Needed 300 times a year, this is the outer support of a 20 mm pivot pin on which a vehicle's sprung wheel arm swings ±4°; the inner support is an upright steel plate. Taking the pin's axis as datum, the steel floor plate lies 29 mm below it, and the arm's boss with its bushes fills 83 mm of the pin outward from the upright plate, followed by a shim of 0.5 to 3.5 mm, while the arm itself reaches 30 mm above the axis and passes out both fore and aft. The pin's head is held by an M5 screw 16 mm above the axis, and a side push on the wheel loads this support with 1.9 kN fore and aft and 1.1 kN vertically.

A single upright cheek on the floor would take the fore-and-aft load but could lean sideways. I therefore bend 6 mm S235 into a U: the cheek stands on the floor, and two legs reach back over the arm to the upright plate, where they are welded.

The cheek's inner face lies 85.5 mm from that plate, which leaves room for a 2 mm shim and end play. The U is 110 wide and 109 high. Below 42 mm over the axis the legs are cut away. The arm's top rises to about 34 there at full swing, so some 8 mm stays free. The cut also takes off the bends, and leaves the cheek 76 mm wide at its foot.

Both loads together make 2.2 kN, and a pin pressure of 2,200/(20 × 6) = 18 N/mm². The pin hole is reamed in line with the upright plate's after welding, and the M5 hole is tapped then too.

CAD program (CadQuery, mm):

```python
"""Pivot lug. A U whose cheek stands on the floor and whose legs reach over the arm to the web; drawn for the left, about the pivot."""

import cadquery as cq

CLEARANCE = 25
FLOOR = 4
WEB = 6
FLOOR_Z = CLEARANCE + FLOOR
WEB_Y = 234
PIVOT_Z = 58
PIN_D = 20
PIN_SCREW = 16
BUSH_FLANGE = 1.5
BOSS_L = 80
END_PLAY, PIVOT_SHIM = 0.25, 2  # the shim is picked from 0.5 to 3.5 to suit the welded fork
BOSS_Y = WEB_Y + WEB + END_PLAY + BUSH_FLANGE
LUG_Y, LUG_W, LUG_TOP, LUG_NOTCH = BOSS_Y + BOSS_L + BUSH_FLANGE + PIVOT_SHIM + END_PLAY, 110, 138, 100


def block(half_width, y0, y1, r):
    """Upright block from y0 to y1, as tall as the lug, with its two far corners rounded."""
    return (
        cq.Workplane("XY", origin=(0, 0, FLOOR_Z - PIVOT_Z))
        .moveTo(-half_width, y0)
        .rect(2 * half_width, y1 - y0, centered=False)
        .extrude(LUG_TOP - FLOOR_Z)
        .edges("|Z and >Y")
        .fillet(r)
    )


half, root = LUG_W / 2, WEB_Y + WEB - LUG_Y
lug = block(half, root, WEB, 8 + WEB).cut(block(half - WEB, root, 0, 8))

notch = (
    cq.Workplane("XZ", origin=(0, WEB, 0))
    .moveTo(half - 17, -PIVOT_Z)
    .rect(LUG_W - (half - 17), LUG_NOTCH, centered=False)
    .extrude(WEB - root)
    .edges("|Y")
    .fillet(2)
)
lug = lug.cut(notch).cut(notch.mirror("YZ"))

bores = (
    cq.Workplane("XZ")
    .circle(PIN_D / 2)
    .moveTo(0, PIN_SCREW)
    .circle(5 / 2)
    .extrude(-WEB)
)

result = lug.cut(bores)
```
